Two red 3 mm LEDs light the eyes of a toy spider. Needed: the piece that holds both lamps and forms the visible eyes, 200,000 a year.

Datum is the level end face of two round bosses inside the head, 6.8 mm across and 12 mm apart.

- Each boss has a 4.3 mm hole up through the head; the outer skin is about 5 mm above the datum.
- The LEDs come from below: body 3.0 mm, flange 3.8 x 1 mm, 5.2 mm high overall, with soldered leads hanging down.
- Light must reach the front and the sides.
- A child must not be able to pull an eye out.
- It is fitted by hand before the head is closed, and stays for life.

One clear piece for both eyes halves the handling, and fixes the lamps at the right spacing. Clear polystyrene is cheap, moulds bright and is easily cemented.

A 1.5 mm plate joins two posts. Each post is about 5.4 mm across up to the datum face and then steps down to a nose of about 4.2 mm that fills the hole. The step is wider than the hole, so an eye cannot be pulled outward; cement holds it against a push. The nose ends in a dome standing clear of the skin, which spreads light sideways.

From below, each post has a 3.1 mm socket. The LED slides in until its flange meets the plate, and is cemented there. Socket and posts taper, so the tool opens straight up and down. A round lobe on the plate's rear edge takes the gate, away from the optical faces.

The model, in FreeCAD:

```python
"""Eye lens. The datum, the bosses' end face, lies at z = 47; z points up, and y to the rear of the head from the line through both eyes."""

import math
import FreeCAD as App
import Part
from FreeCAD import Vector

WALL = 1.5
DRAFT = 0.7
EYE_X = 6
EYE_Z = 51.3
EYE_D = 4.2
EYE_SEAT, EYE_PLATE = 47, 42.5  # heights of the posts' steps and of the plate's underside
LED_D = 3


def post(x, y, root, end, d, draft=DRAFT):
    """A round post or cored hole, d across at its end and wider toward its root."""
    return Part.makeCone(d / 2 + abs(end - root) * math.tan(math.radians(draft)), d / 2, abs(end - root), Vector(x, y, root), Vector(0, 0, end - root))


def point(x, y):
    """A point on the plate's underside."""
    return Vector(x, y, EYE_PLATE)


outline = Part.Wire([edge.toShape() for edge in (
    Part.LineSegment(point(-EYE_X, -3.5), point(EYE_X, -3.5)),
    Part.Arc(point(EYE_X, -3.5), point(EYE_X + 3.5, 0), point(EYE_X, 3.5)),
    Part.LineSegment(point(EYE_X, 3.5), point(4.5, 3.5)),
    Part.Arc(point(4.5, 3.5), point(0, 3.5 + 4.5), point(-4.5, 3.5)),
    Part.LineSegment(point(-4.5, 3.5), point(-EYE_X, 3.5)),
    Part.Arc(point(-EYE_X, 3.5), point(-EYE_X - 3.5, 0), point(-EYE_X, -3.5)),
)])
lens = Part.Face(outline).extrude(Vector(0, 0, WALL))
for x in (EYE_X, -EYE_X):
    lens = lens.fuse(post(x, 0, EYE_PLATE + 1, EYE_SEAT, EYE_D + 1.2))
    lens = lens.fuse(post(x, 0, EYE_SEAT - 0.5, EYE_Z, EYE_D - 0.05, 0.5))
    lens = lens.fuse(Part.makeSphere(EYE_D / 2 - 0.04, Vector(x, 0, EYE_Z - 0.01)))
    lens = lens.cut(post(x, 0, EYE_PLATE - 1, EYE_SEAT - 0.1, LED_D + 0.1, 0.5))

result = lens.removeSplitter()
Part.show(result)
```
